This part closes the left front arm of a small quadcopter from below, stands it on the ground and keeps it from folding in flight. Take the crossing of motor axis (x, outward) and rotor axis as datum. The ground is 29.5 mm below. The arm is a channel 7.2 mm wide inside, ending in a pod of 6.1 mm inner radius, with its lower edge at z = -4.6. Its four seats, with pilot holes for 1.2 mm screws with 2.3 mm heads, lie at z = -1.9, at (-6.2, ±5.1), (-33, 0) and (8.1, -2.3); the walls are cut away below them. Outward of the rotor axis the pod's 1 mm wall has a notch for the cover, 7.4 mm wide, with its roof at z = -3.6. A motor, 7 mm thick, lies from x = -9 to -25 and needs an air outlet; the rotor shaft's lower bush, 3 × 2 mm, has its top at z = -2.1. The arm pivots at (-49, 2.5) over a fixed face at z = -2.5. That face has conical dimples, 0.45 mm deep, under (-45.5, 0) with the arm open and with it folded. In flight the rotor's drag, 3.3 N mm at full throttle, turns the arm toward its open stop. A firm landing puts 3 N on the foot. 200,000 a year.

Three jobs go into one ABS moulding: lid, leg and spring.

The lid is a 1.0 mm plate with saddles that clamp the motor, two air outlets, and a six-sided press seat for the bush.

The leg is a tapered channel, 24.9 mm long, open toward the body to keep its walls thin. They are 0.9 mm at the foot, but toward the lid the side ones grow to 1.75 mm and the outer one to 2.8 mm, where it cools last and may sink. A landing pushes it up and levers it about the pod. A tongue beside the bush therefore bears on the pod's wall, and a tab with its own screw at the outer seat takes the leverage.

At the other end the plate runs on as a free tail, 1.4 mm thick and about 10 mm long, with a bump under it. In a dimple the tail is still bent by 0.4 mm. With a mean width of 4 mm (I = 0.9 mm⁴) and 2,200 MPa, that presses with 3 × 2,200 × 0.9 × 0.4 / 10.3³, about 2 N when new. Always bent, the ABS relaxes. With half the force left, the bump's 45° flanks still hold 1 × 4.3, about 4 N mm, about the pivot, and in flight the rotor's drag, at most 3.3 N mm, presses the arm against its open stop anyway. So the arm is held and the hinge's play taken up without a separate spring.

The part in FreeCAD (millimetres):

```python
"""Front cover A."""

import math
import FreeCAD as App
import Part
from FreeCAD import Vector

ARM_WALL = 1.0
COVER_WALL = 1.0
DRAFT = 0.6
SLOPE = math.tan(math.radians(DRAFT))
GAP = 0.1  # between neighbouring mouldings
LEAD_IN = 0.3
ARM_CLEAR = 1.4
ARM_HEAD_ROOM = 2.4
FRONT_Z = 29.5
ARM_HALF, ARM_TOP, NECK_TOP = 4.6, 4.6, 2.4
CHANNEL = ARM_HALF - ARM_WALL
PIVOT = (-49, 2.5)
VENT_X = -18.3
POD_R = 7.15
POD_ROOM_R = 6.1
BEAK_TURN = -16  # degrees, from the x axis to the outer seat
TAB_ROOT, TAB_REACH, TAB_HALF, TONGUE_HALF = 4.6, 8.4, 1.7, 3.6  # tab at the outer seat, and tongue under the pod's wall
OUTLET, END_OUTLET, END_OUTLET_X = (9.2, 4.8), (3, 4.4), -27.4  # air leaves under the motor and behind it
LUG = (-6.2, 5.1)
LUG_D = 3.4
LUG_BOTTOM = -3.1
LUG_TOP = -1.9
ROOT_SCREW_X = -33
COVER_TOP = -ARM_TOP + COVER_WALL
LEG_TOP, LEG_FOOT, LEG_GROOVE = (0.3, 6.0, 3.0), (2.4, 4.4, 2.4), (3.2, 1.25)  # inner edge, outer face, half width
DETENT_X, DETENT_R, DETENT_TIP_R = -45.5, 0.9, 0.45
DETENT_BITE, DETENT_PRELOAD = 0.35, 0.4  # how deep the bump sits in a dimple, and how far its spring is still bent there
DETENT_H = GAP + DETENT_BITE + DETENT_PRELOAD
TAIL_T, TAIL_R, TAIL_ROOT, TAIL_KNEE = 1.4, 1.1, -37.6, -39.2
TAIL_FIXED = ROOT_SCREW_X - ARM_HEAD_ROOM / 2 - COVER_WALL
MOTOR_D = 7
MOTOR_L = 16
MOTOR_X, CRADLES, CRADLE_T = -9, (-12.7, -23.9), 1.2
PRESS = 0.08
PLAIN_PRESS = 0.06
SHAFT_D = 1.5
BUSH_D, BUSH_L, LOWER_BUSH_Z = 3, 2, -4.1


def outline(points, at=0.0):
    """A wire at height at through corners (x, y) or (x, y, radius)."""
    count = len(points)
    corners = [Vector(p[0], p[1], at) for p in points]
    runs = []
    for k, corner in enumerate(corners):
        if len(points[k]) == 2:
            runs.append([corner])
            continue
        a = (corner - corners[k - 1]).normalize()
        b = (corners[(k + 1) % count] - corner).normalize()
        radius = points[k][2]
        half_turn = a.getAngle(b) / 2
        reach = radius * math.tan(half_turn)
        middle = corner + (b - a).normalize() * (radius / math.cos(half_turn) - radius)
        runs.append([corner - a * reach, middle, corner + b * reach])
    edges = []
    for k, run in enumerate(runs):
        if len(run) == 3:
            edges.append(Part.Arc(*run).toShape())
        edges.append(Part.LineSegment(run[-1], runs[(k + 1) % count][0]).toShape())
    return Part.Wire(edges)


def pad(points, z0, z1):
    """Extrudes an outline from z0 to z1."""
    return Part.Face(outline(points, z0)).extrude(Vector(0, 0, z1 - z0))


def boss(d, z0, z1, x=0, y=0):
    """A round boss at (x, y)."""
    return Part.makeCylinder(d / 2, z1 - z0, Vector(x, y, z0))


def press_seat(d, z0, z1, press=PRESS):
    """A six-sided seat for a round part: its flats crush into its corners, so that it grips at either end of the moulding's tolerance."""
    return pad([swung([((d - press) / math.sqrt(3), 0)], angle)[0] for angle in range(0, 360, 60)], z0, z1)


def rect(x0, x1, y0, y1, *radius):
    return [(x0, y0, *radius), (x1, y0, *radius), (x1, y1, *radius), (x0, y1, *radius)]


def lengthwise(half):
    """The whole outline from its half on the +y side."""
    return half + [(x, -y, *r) for x, y, *r in half[::-1]]


def swung(points, angle):
    c, s = math.cos(math.radians(angle)), math.sin(math.radians(angle))
    return [(x * c - y * s, x * s + y * c, *r) for x, y, *r in points]


TAB_SCREW = swung([(TAB_REACH, 0)], BEAK_TURN)[0]
TAB_PLAN = swung(lengthwise([(TAB_ROOT, TAB_HALF), (TAB_REACH + TAB_HALF, TAB_HALF, TAB_HALF - GAP)]), BEAK_TURN)


def tail_profile(low, high):
    """The side view of the cover's tail between two heights over its underside."""
    under, over = ([(TAIL_FIXED + 1, -ARM_TOP + z), (TAIL_ROOT + z / 2, -ARM_TOP + z), (TAIL_KNEE + z / 2, -NECK_TOP + z), (PIVOT[0], -NECK_TOP + z)] for z in (low, high))
    return under + over[::-1]


def arm_cover(height):
    """Closes an arm from below; its leg reaches the floor, height under the motor's axis."""
    length = FRONT_Z - ARM_TOP
    share = (height - ARM_TOP) / length
    foot = [a + (b - a) * share for a, b in zip(LEG_TOP, LEG_FOOT)]

    # the detent's spring, as moulded: about 2 N in a dimple, 3.5 N and 17 MPa between them
    side = [Vector(x, -CHANNEL, z) for x, z in tail_profile(0, TAIL_T)]
    tail = Part.Face(Part.makePolygon(side + side[:1])).extrude(Vector(0, 2 * CHANNEL, 0))
    plan = [(DETENT_X - TAIL_R, TAIL_R - 0.1, 0.9), (TAIL_KNEE, 2.1), (TAIL_ROOT + 0.8, CHANNEL), (0, CHANNEL)]
    tail = tail.common(pad(lengthwise(plan), -ARM_TOP, 0))
    tip_z = -NECK_TOP - DETENT_H
    tip_h = DETENT_R - DETENT_TIP_R
    tip = Part.makeCone(DETENT_TIP_R, DETENT_R, tip_h, Vector(DETENT_X, 0, tip_z))
    tail = tail.fuse([tip, boss(2 * DETENT_R, tip_z + tip_h, -NECK_TOP, DETENT_X)])

    # it carries a landing's load into the pod's wall
    tongue = boss(2 * POD_R, -ARM_TOP, COVER_TOP)
    tongue = tongue.common(pad(rect(0, POD_R + 1, -TONGUE_HALF, TONGUE_HALF), -ARM_TOP, COVER_TOP))

    leg = Part.makeLoft([outline(rect(x0, x1, -half, half), z) for (x0, x1, half), z in ((foot, -height), (LEG_TOP, -ARM_TOP))], True, True)
    middle_z = -(height + ARM_TOP) / 2
    outer = [e for e in leg.Edges if abs(e.CenterOfMass.z - middle_z) < 0.01 and e.CenterOfMass.x > foot[1]]
    leg = leg.makeFillet(0.7, outer)
    sole = [e for e in leg.Edges if abs(e.CenterOfMass.z + height) < 0.01 and abs(abs(e.CenterOfMass.y) - foot[2]) < 0.01]
    leg = leg.makeFillet(0.4, sole)
    groove = LEG_GROOVE[0] if height == FRONT_Z else LEG_TOP[1] - 1.5
    flare = (height - ARM_TOP) * SLOPE
    leg = leg.cut(Part.makeLoft([
        outline(rect(-2 - flare, groove + flare, -LEG_GROOVE[1] - flare, LEG_GROOVE[1] + flare), -height),
        outline(rect(-2, groove, -LEG_GROOVE[1], LEG_GROOVE[1]), -ARM_TOP),
    ], True, True))

    lugs = pad(rect(LUG[0] - LUG_D / 2, LUG[0] + LUG_D / 2, -LUG[1] - LUG_D / 2, LUG[1] + LUG_D / 2, LUG_D / 2 - 0.1), LUG_BOTTOM, LUG_TOP)
    lugs = lugs.fuse(pad(rect(LUG[0] - LUG_D / 2, LUG[0] + LUG_D / 2, -ARM_HALF, ARM_HALF), -ARM_TOP, LUG_BOTTOM))
    lugs = lugs.cut(pad(rect(-10, -2, -2.7, 2.7), COVER_TOP, LUG_TOP))

    # saddles under the motor
    saddles = [pad(rect(x - CRADLE_T / 2, x + CRADLE_T / 2, -CHANNEL + 0.2, CHANNEL - 0.2), COVER_TOP, -2.4) for x in CRADLES]
    motor = Part.makeCylinder(MOTOR_D / 2, MOTOR_L, Vector(MOTOR_X - MOTOR_L, 0, 0), Vector(1, 0, 0))
    saddles = [saddle.cut(motor) for saddle in saddles]

    cover = pad(rect(TAIL_FIXED, 0, -CHANNEL, CHANNEL), -ARM_TOP, COVER_TOP)
    cover = cover.fuse([boss(2 * POD_ROOM_R, -ARM_TOP, COVER_TOP), tongue]).removeSplitter()
    cover = cover.fuse([
        lugs,
        tail,
        leg,
        *saddles,
        boss(ARM_HEAD_ROOM + 2 * COVER_WALL, COVER_TOP, LUG_TOP, ROOT_SCREW_X),
        boss(BUSH_D + 2 * COVER_WALL, -ARM_TOP - 0.6, LOWER_BUSH_Z + BUSH_L),
    ]).removeSplitter()

    for x, y in (LUG, (LUG[0], -LUG[1]), (ROOT_SCREW_X, 0)):
        cover = cover.cut(boss(ARM_CLEAR, -ARM_TOP, LUG_TOP, x, y))
        cover = cover.cut(boss(ARM_HEAD_ROOM, -ARM_TOP, LUG_BOTTOM, x, y))
    cover = cover.cut(press_seat(BUSH_D, LOWER_BUSH_Z, 0, PLAIN_PRESS))
    mouth_r = BUSH_D / 2 - PRESS
    cover = cover.cut(Part.makeCone(mouth_r, mouth_r + LEAD_IN, LEAD_IN, Vector(0, 0, LOWER_BUSH_Z + BUSH_L - LEAD_IN)))
    cover = cover.cut(boss(SHAFT_D + 0.4, -ARM_TOP - 0.6, 0))  # an anvil backs the shaft here while the rotor is pressed on
    for x, (long, wide) in ((VENT_X, OUTLET), (END_OUTLET_X, END_OUTLET)):
        cover = cover.cut(pad(rect(x - long / 2, x + long / 2, -wide / 2, wide / 2, 0.8), -ARM_TOP, COVER_TOP))
    return cover


def make_front_cover_a():
    """Left front."""
    cover = arm_cover(FRONT_Z)
    root = pad(swung(rect(TAB_ROOT, POD_R - 0.3, -TAB_HALF, TAB_HALF), BEAK_TURN), COVER_TOP, LUG_BOTTOM)
    tab = pad(TAB_PLAN, LUG_BOTTOM, LUG_TOP)  # a screw through this tab takes the long leg's leverage
    cover = cover.fuse([root, tab]).removeSplitter()
    return cover.cut(boss(ARM_CLEAR, LUG_BOTTOM, LUG_TOP, *TAB_SCREW))


result = make_front_cover_a()
Part.show(result)
```
